Each large joint of a robot arm ends in a plastic cap screwed to an aluminium housing, and the gap between them has to keep out dust and splashes and show as a coloured line. The housing's rim is 116 mm outside with a 3 mm wall. Four steel sleeves, 4 mm across, are pressed into the cap and stand 1 mm deep in the rim on a 107 mm circle at 45°, 135° and so on, each in a boss 9 mm across, and hold the cap 3.5 mm above the rim. The cap may not be pushed hard, and it comes off for service. 4,500 joints are built a year.

The sleeves fix the gap at 3.5 mm, so the gasket's free thickness alone sets its squeeze. At 4.3 mm it is pressed by 0.8 mm, or 19%: enough to seal a soft ring without loading the cap much.

Silicone stays soft through repeated opening and takes a lasting orange colour. A flat ring with ears is a simple shape for compression moulding.

It is 110 mm inside, in line with the housing's wall, and 116.4 mm outside, so it stands 0.2 mm proud. At the four bosses it widens into ears 8.6 mm across with 4.2 mm holes. These seal round the sleeves, which reach 4.5 mm below the cap and so pass through the ears and locate the ring just before the cap presses on it.

The model, in build123d:

```python
"""Large orange ring. The cap's gasket, at its free thickness.
z = 0 is the axis of the housing's side branch, 61 mm below its rim; the ring is drawn 0.4 mm into the rim and 0.4 mm into the cap."""

from types import SimpleNamespace
from build123d import *

LARGE = SimpleNamespace(
    name="Large", d=116, front=75, reach=66, top=61, crown=80, cap_pcd=107, cap_m=3, cap_boss=9,
    m=4, n=12, pcd=101, pilot=76, dowel=4, rim=7, mount_screw=14, ledge=8, housing_screw=16, out_m=5, output_screw=14,
    gear=25, gear_d=110, gear_flange=9, notch=12, body=90, depth=27.5, out_z=21, out_d=76, out_pcd=62, out_thread=8, in_thread=4.5,
    hollow=29, in_d=42, in_pcd=35.5, in_m=3, in_screw=35, cup_d=92, cup_pcd=74, cup_m=3, cup_floor=3, cup_screw=8, cup_sunk=True,
    stator=85, stack=18, winding=5.5, bare_rim=2.2, air_d=63, rotor_bore=51, lead=2,
    bearing=(25, 37, 7), steady=(17, 26, 5), tube_bore=14, shaft_bore=19, wave=(36.6, 31, 0.4, 1.7, 2.7), carrier=11,
    star=2, tooth=(8, 1.5), brake_r=35, clutch=(56, 44, 0.4, 2, 3.5), clutch_newtons=125, washer=0.5, bush_relief=0.2, hub_flange=1.3,
    can=(20, 24), neck=(12, 14), solenoid_m=8, pin=5, plunger=(8, 14), stroke=2.8, knob_top=44.5, pin_newtons=(3.5, 7), carrier_rim=4.7,
    encoder_d=56, pole_pairs=64, post_r=35, board_d=90, board_flat=42, board_notch=22, bundle=4.8, earth_r=37, lug_turns=(180, 270),
    motor_torque=1.9, motor_amps=15.6, rated_amps=14.5, motor_rpm=3000, gear_rated=87, gear_average=140, peak=150)
SMALL = SimpleNamespace(
    name="Small", d=77, front=56, reach=46, top=41, crown=60, cap_pcd=69, cap_m=2.5, cap_boss=8,
    m=3, n=8, pcd=63, pilot=44, dowel=3, rim=5, mount_screw=12, ledge=6, housing_screw=12, out_m=3, output_screw=8,
    gear=14, gear_d=70, gear_flange=7, notch=11, body=54, depth=15, out_z=19, out_d=45, out_pcd=34, out_thread=4.5, in_thread=6,
    hollow=14, in_d=27, in_pcd=22, in_m=2, in_screw=25, cup_d=56, cup_pcd=42, cup_m=2.5, cup_floor=2, cup_screw=6, cup_sunk=False,
    stator=50, stack=8, winding=4, bare_rim=1.6, air_d=35, rotor_bore=26, lead=1.4,
    bearing=(15, 24, 5), steady=(12, 18, 4), tube_bore=9, shaft_bore=12.6, wave=(23.6, 19.6, 0.3, 1.3, 2.2), carrier=8,
    star=1.2, tooth=(4, 0.5), brake_r=20.5, clutch=(33, 28.6, 0.25, 1.2, 1.9), clutch_newtons=21, washer=0.3, bush_relief=0, hub_flange=1,
    can=(11, 12), neck=(11, 0), solenoid_m=6, pin=3, plunger=(5, 5), stroke=2, knob_top=30, pin_newtons=(0.7, 1.5), carrier_rim=0,
    encoder_d=29, pole_pairs=32, post_r=20.5, board_d=56, board_flat=25, board_notch=5.6, bundle=3.2, earth_r=22, lug_turns=(215, 85),
    motor_torque=0.25, motor_amps=3.4, rated_amps=2.3, motor_rpm=5000, gear_rated=7.8, gear_average=11, peak=28)
RATIO, EFFICIENCY = 100, 0.65
WALL = 3
SEAM = 0.6
PILOT = 3  # length of each pilot
RECESS = 2  # the reducer's output sits this deep in its flange
INPUT_END = 6
WEB = 1.5  # a thin flange or shoulder, and the groove of a grommet
TIP_ROOM = 0.5  # under a screw's tip in the reducer's threads
BRAKE_PLATE, LINING, BUSH = 1, 0.5, 0.8  # the slip clutch's steel plate, its lining, and the wall of the star's bush
RING, RING_SQUEEZE, RING_PROUD = 3.5, 0.8, 0.2
CAP_SCREW = 20
CAP_SCREW_GRIP = 5.5
SLEEVE_WALL = 0.4
BOARD = 1.6
POST = 6
DRIVE_POST = 8  # leaves 2 mm between the sockets' solder tails and the output's encoder ring
TIE_SLOT = (4, 1.6)
TIE_BRIDGE = 2
MAGNET, MAGNET_GAP = 2.5, 1.4
PIN_SHANK = 4
HEAD = {2: 3.8, 2.5: 4.5, 3: 5.5, 4: 7, 5: 8.5}
for j in (LARGE, SMALL):  # heights along the joint's axis: 0 at the branch, + toward the cap
    j.r = j.d / 2
    j.mouth = SEAM - j.front
    j.face = j.rim - RECESS - j.front
    j.seat = j.face + j.out_z
    j.back = j.seat + j.depth
    j.input = j.back + INPUT_END
    j.iron = j.back + j.cup_floor + (0 if j.cup_sunk else j.cup_m) + 2 + j.winding
    j.star_z = j.iron + j.stack + j.winding + 1
    j.plate_z = j.star_z - LINING - BRAKE_PLATE
    j.bush_length = j.star + j.bush_relief + BUSH
    j.spring_z = j.star_z + j.bush_length + j.washer
    j.shaft_seat = j.input - j.in_thread + TIP_ROOM + j.in_screw
    j.output_seat = j.face + j.out_thread - TIP_ROOM - j.output_screw
    j.hub_r = (j.in_pcd + HEAD[j.in_m]) / 2 + 1.2
    j.bush_r = j.hub_r + 0.1 + BUSH
    j.carrier_z = j.spring_z + j.clutch[3] + j.hub_flange + 0.7
    j.deck = j.carrier_z + j.carrier
    j.encoder_z = j.deck + POST
    j.drive_z = j.encoder_z + BOARD + DRIVE_POST
    j.motor_ring_z = j.encoder_z - MAGNET_GAP - MAGNET
    j.output_ring_z = j.encoder_z + BOARD + MAGNET_GAP
    j.motor_ring_bore, j.output_ring_bore, j.tube_d = j.bearing[0] - 0.5, j.steady[0] - 1, j.steady[0] + 1
    j.web_z = WEB - PILOT - j.front
    j.lead_r = j.stator / 2 - j.bare_rim - j.lead / 2 - 0.2
    j.seal_bore = j.gear_d + 0.5
    j.sleeve = j.cap_m + 0.2 + 2 * SLEEVE_WALL
    j.can_top = j.neck[1] + j.can[1]
    j.plunger_z = max(j.neck[1], PIN_SHANK)
    j.cap_seat = j.top - CAP_SCREW_GRIP + CAP_SCREW
    j.rated = min(round(j.motor_torque * j.rated_amps / j.motor_amps * RATIO * EFFICIENCY), j.gear_average)  # at the drive's current without end
    j.notch_y = j.board_flat - 4.5
    j.tie_x = j.board_flat - TIE_BRIDGE - TIE_SLOT[1] / 2
LARGE.sockets = {"J1": (17, 0), "J2": (27, 0), "J3": (-33, 0), "J4": (17, -32), "J5": (0, 33.5), "J6": (10, 13), "J7": (34, 11), "J8": (-34, 14), "J9": (7, -15)}
SMALL.sockets = {"J1": (12.75, 4.5), "J2": (12.75, -3.5), "J3": (-20, 0), "J4": (-7, -21), "J5": (0, 16.5), "J6": (4.25, 10.25), "J7": (7.5, -19.5), "J8": (-20.5, 8.5)}
FLIP = Rot(180, 0, 0)


def ring_of(count, pcd, z, start=0, down=False):
    """Places on a bolt circle; each one's z points out of the face."""
    return [Rot(0, 0, start + 360 / count * k) * Pos(pcd / 2, 0, z) * (FLIP if down else Pos()) for k in range(count)]


def cap_screw_places(j, z):
    return ring_of(4, j.cap_pcd, z, 45)


j = LARGE

with BuildPart() as ring:
    with BuildSketch(Plane.XY.offset(j.top - RING_SQUEEZE / 2)):
        Circle(j.r + RING_PROUD)
        Circle(j.r - WALL, mode=Mode.SUBTRACT)
        with Locations(cap_screw_places(j, 0)):  # ears round the sleeves
            Circle(j.cap_boss / 2 - 0.2)
            Circle(j.sleeve / 2 + 0.1, mode=Mode.SUBTRACT)
    extrude(amount=RING + RING_SQUEEZE)

result = ring.part
```
